This part joins the two side bearers of a rolling battery cradle and keeps the cradle straight as it rolls along the truck's legs. Two per truck, 125 mm apart along the travel; 300 a year.

Measure y from the truck's centreline and z from the floor; the section is the same on both sides.
- Bearers: inner faces at y = ±521, z 250 to 310.
- Battery floor: lies across everything at z = 310. The battery weighs 800 kg; its middle lies between the two ties, 14.5 mm behind the middle of the front one.
- Leg caps: inner edges at y = ±470, z 240 to 248. These are the only guide surfaces for the cradle.
- Inside the caps, other steel reaches up to z = 240.
- Between y = ±390, cables loop up to z = 250.

The cradle moves only in service, slowly. Count on the battery floor resting on the ties alone. Steel bearers, indoor use.

One upright plate can be both the cross-member and the guide. It is laser-cut from 15 mm S355, 1,042 mm long to fit between the bearers, with its top edge flush with them at z = 310.

Two lugs reach down to z = 242 and end at y = ±469. They overlap the leg caps by 6 mm in height with 1 mm of side play, and pass 2 mm above the steel inside them. Separate guide blocks would add parts and welds for the same job.

Between the lugs the lower edge rises to z = 270, 20 mm over the cables. That leaves a depth of 40 mm. If the battery rests on the two ties alone, the front one carries most of it, as the battery's middle lies close to it: 7,848 × 110.5 / 125 = 6,938 N, spread along its length. That gives 6,938 × 1,042 / 8 = 904 N m, and 904,000 / 4,000 mm³ = 226 MPa. S355 yields at 355 MPa, so it holds that with a factor of 1.6. The rear tie carries only 0.9 kN.

CAD program (FreeCAD, mm):

```python
"""Cradle tie."""

import FreeCAD as App
import Part
from FreeCAD import Vector

LEG_TOP = 240
LEG_IN = 460
BATTERY_HALF = 621
BATTERY_Z = (310, 1105)
BEARER_W = 100
BEARER = 60
CRADLE_TIE_T = 15
CRADLE_Z = BATTERY_Z[0] - BEARER

end, guide, high = BATTERY_HALF - BEARER_W, LEG_IN + 9, BATTERY_Z[0]
half = [(end, high), (end, CRADLE_Z), (guide, CRADLE_Z), (guide, LEG_TOP + 2), (guide - 30, LEG_TOP + 2), (guide - 70, high - 40)]

# its two lugs run between the leg caps
corners = [Vector(0, -y, z) for y, z in half] + [Vector(0, y, z) for y, z in reversed(half)]
plate = Part.Face(Part.makePolygon(corners + corners[:1])).extrude(Vector(CRADLE_TIE_T, 0, 0))

result = plate
Part.show(result)
```
